On an indoor care robot a tablet, 338 x 221 x 11 mm and 1.15 kg, tilts by hand through 15 degrees, and this part joins it to the pivots. From the centre of the glass, the tablet has four M4 threads on a 75 mm square in its back, and the pivot axis runs 85 mm up and 32 mm behind. Two fixed arms end there with outer faces 180 mm apart, each with a 2 mm nylon washer glued on and a 10 mm pivot barrel that is put in from outside afterwards. Each arm also has a stop screw with an 8.5 mm head, 28 mm below the axis, measured parallel to the glass, when the screen leans back 3 degrees of its 0 to 15. Residents may lean on the tablet with 200 N downward; 50 a year.

Tablet, pivots and stops all meet in one piece of 1.9 mm 5052 aluminium, laser-cut and bent.

The back plate takes the tablet's four screws. Clips 70 mm wide cover its top and bottom edges with 0.6 mm play, and two feet near the lower corners, with room for 2 mm pads, carry downward load so that the M4 screws do not take it alone.

Two ears bend back, 184 mm apart inside, to fit over arms and washers. Their tips flare out by 25 degrees, which leads them over the washers during assembly. The pivot holes are 10.2 mm and drilled after bending, so they line up.

An arc slot 8.9 mm wide runs round each pivot at 28 mm radius and ends the tilt on the stop screw's head. With the screen upright, a 200 N lean gives 200 x 32 / (2 x 28) = 114 N on each stop, so the friction joint need not hold it.

CAD program (FreeCAD, mm):

```python
"""Screen holder. A plate behind the tablet with clips over its edges, two feet, and two ears for the pivots."""

import math
import FreeCAD as App
import Part
from FreeCAD import Vector

HOLDER_T = 1.9
CLEAR = {3: 3.4, 4: 4.5, 5: 5.5, 6: 6.6, 8: 9, 10: 11}  # clearance holes
CAP_HEADS = {3: (5.5, 3, 2.5), 4: (7, 4, 3), 5: (8.5, 5, 4), 6: (10, 6, 5)}  # ISO 4762: head, its height, socket
CUT_PLAY = 0.4
SCREEN = (338, 221, 11)
SCREEN_LEAN = 3
SCREEN_RANGE, VESA = 15, 75
HINGE, HINGE_X, HINGE_ARC, EAR_LIP, EAR_FLARE = (32, 85), 90, 28, 8, 25
PIVOT_WASHER = (10.5, 20, 2)
PIVOT_HOLE = 10.2
CLIP_W, CLIP_PLAY, FOOT_X, FOOT_W, FOOT_PAD_T = 70, 0.6, 134, 26, 2
UP = Vector(0, 0, 1)
RIGHT = Vector(1, 0, 0)
BACK = Vector(0, 1, 0)
SIDES = (-1, 1)


def sin(angle):
    return math.sin(math.radians(angle))


def cos(angle):
    return math.cos(math.radians(angle))


def grid(width, length):
    return [(s * width / 2, t * length / 2) for s in SIDES for t in SIDES]


def both_sides(half):
    return [*half, *[(-x, y) for x, y in reversed(half) if x]]


def bent(points, t):
    """The section of sheet t thick whose middle runs through points."""
    start, corner, end = [Vector(*p) for p in points]
    u = (start - corner).normalize()
    v = (end - corner).normalize()
    w = (u + v).normalize()
    radius = t + t / 2
    half_angle = u.getAngle(v) / 2
    centre = corner + w * (radius / math.sin(half_angle))
    reach = radius / math.tan(half_angle)
    # Directions from the bend's centre to where it meets the two legs
    m = (corner + u * reach - centre).normalize()
    n = (corner + v * reach - centre).normalize()
    inner, outer = radius - t / 2, radius + t / 2
    a, b = start + m * (t / 2), centre + m * outer
    c, d = centre + n * outer, end + n * (t / 2)
    e, f = end - n * (t / 2), centre + n * inner
    g, h = centre + m * inner, start - m * (t / 2)
    return Part.Face(Part.Wire([
        Part.makeLine(a, b),
        Part.Arc(b, centre - w * outer, c).toShape(),
        Part.makeLine(c, d),
        Part.makeLine(d, e),
        Part.makeLine(e, f),
        Part.Arc(f, centre - w * inner, g).toShape(),
        Part.makeLine(g, h),
        Part.makeLine(h, a),
    ]))


def arc_slot(centre, radius, start, sweep, width):
    """A slot along an arc, in the YZ plane through centre."""
    def at(r, angle):
        return centre + Vector(0, r * cos(angle), r * sin(angle))

    end, middle = start + sweep, start + sweep / 2
    inner, outer = radius - width / 2, radius + width / 2
    start_tip = at(radius, start) + Vector(0, sin(start), -cos(start)) * (width / 2)
    end_tip = at(radius, end) + Vector(0, -sin(end), cos(end)) * (width / 2)
    return Part.Face(Part.Wire([
        Part.Arc(at(outer, start), at(outer, middle), at(outer, end)).toShape(),
        Part.Arc(at(outer, end), end_tip, at(inner, end)).toShape(),
        Part.Arc(at(inner, end), at(inner, middle), at(inner, start)).toShape(),
        Part.Arc(at(inner, start), start_tip, at(outer, start)).toShape(),
    ]))


def drill(shape, places, out, d, depth):
    """Holes in shape from each place, against the direction out."""
    return shape.cut([Part.makeCylinder(d / 2, depth, place, out * -1) for place in places])


VESA_SCREWS = [Vector(x, SCREEN[2] + HOLDER_T, z) for x, z in grid(VESA, VESA)]

t, back, half = HOLDER_T, SCREEN[2], SCREEN[1] / 2
y, ear_x, edge, bar = back + t / 2, HINGE_X + PIVOT_WASHER[2] + t / 2, half - 6, FOOT_X + FOOT_W / 2
ear_low, ear_high, ear_end = HINGE[1] - HINGE_ARC - 12, HINGE[1] + 15, HINGE[0] + 15

corners = both_sides([(bar, -edge), (bar, 20 - edge), (HINGE_X - 6, 40 - edge), (HINGE_X - 6, edge)])
profile = [Vector(x, back, z) for x, z in corners]
plate = Part.Face(Part.makePolygon(profile + profile[:1])).extrude(BACK * t)
window = Part.makeBox(50, t, 110, Vector(-25, back, -55))
window = window.makeFillet(10, [e for e in window.Edges if e.BoundBox.YLength > t / 2])
plate = plate.cut(window)

sheets = []
for x, width, z in (*[(0, CLIP_W, s * (half + CLIP_PLAY + t / 2)) for s in SIDES], *[(s * FOOT_X, FOOT_W, -half - FOOT_PAD_T - t / 2) for s in SIDES]):
    low = x - width / 2
    sheets.append(bent([(low, y, math.copysign(edge - 2, z)), (low, y, z), (low, 0, z)], t).extrude(RIGHT * width))
for s in SIDES:
    ear = [(s * (HINGE_X - 8), y, ear_low), (s * ear_x, y, ear_low), (s * ear_x, ear_end, ear_low)]
    sheets.append(bent(ear, t).extrude(UP * (ear_high - ear_low)))
holder = plate.multiFuse(sheets).removeSplitter()
# The corners at the ears' ends
holder = holder.makeFillet(6, [e for e in holder.Edges if abs(e.CenterOfMass.y - ear_end) < 0.01 and abs(e.Length - t) < 0.01])

# Flared lips lead the ears over the arms' washers
flares = []
for s in SIDES:
    z = HINGE[1] - 8
    flare = [(s * ear_x, ear_end - 2, z), (s * ear_x, ear_end + 2, z), (s * (ear_x + EAR_LIP * sin(EAR_FLARE)), ear_end + 2 + EAR_LIP * cos(EAR_FLARE), z)]
    flares.append(bent(flare, t).extrude(UP * 16))
holder = holder.multiFuse(flares).removeSplitter()

holder = drill(holder, VESA_SCREWS, BACK, CLEAR[4], t)
holder = drill(holder, [Vector(2 * HINGE_X, *HINGE)], RIGHT, PIVOT_HOLE, 4 * HINGE_X)
play = math.degrees(CUT_PLAY / 2 / HINGE_ARC)
slot = arc_slot(Vector(-2 * HINGE_X, *HINGE), HINGE_ARC, -90 - SCREEN_LEAN + play, SCREEN_RANGE - 2 * play, CAP_HEADS[5][0] + CUT_PLAY)
holder = holder.cut(slot.extrude(RIGHT * (4 * HINGE_X)))

result = holder.removeSplitter()
Part.show(result)
```
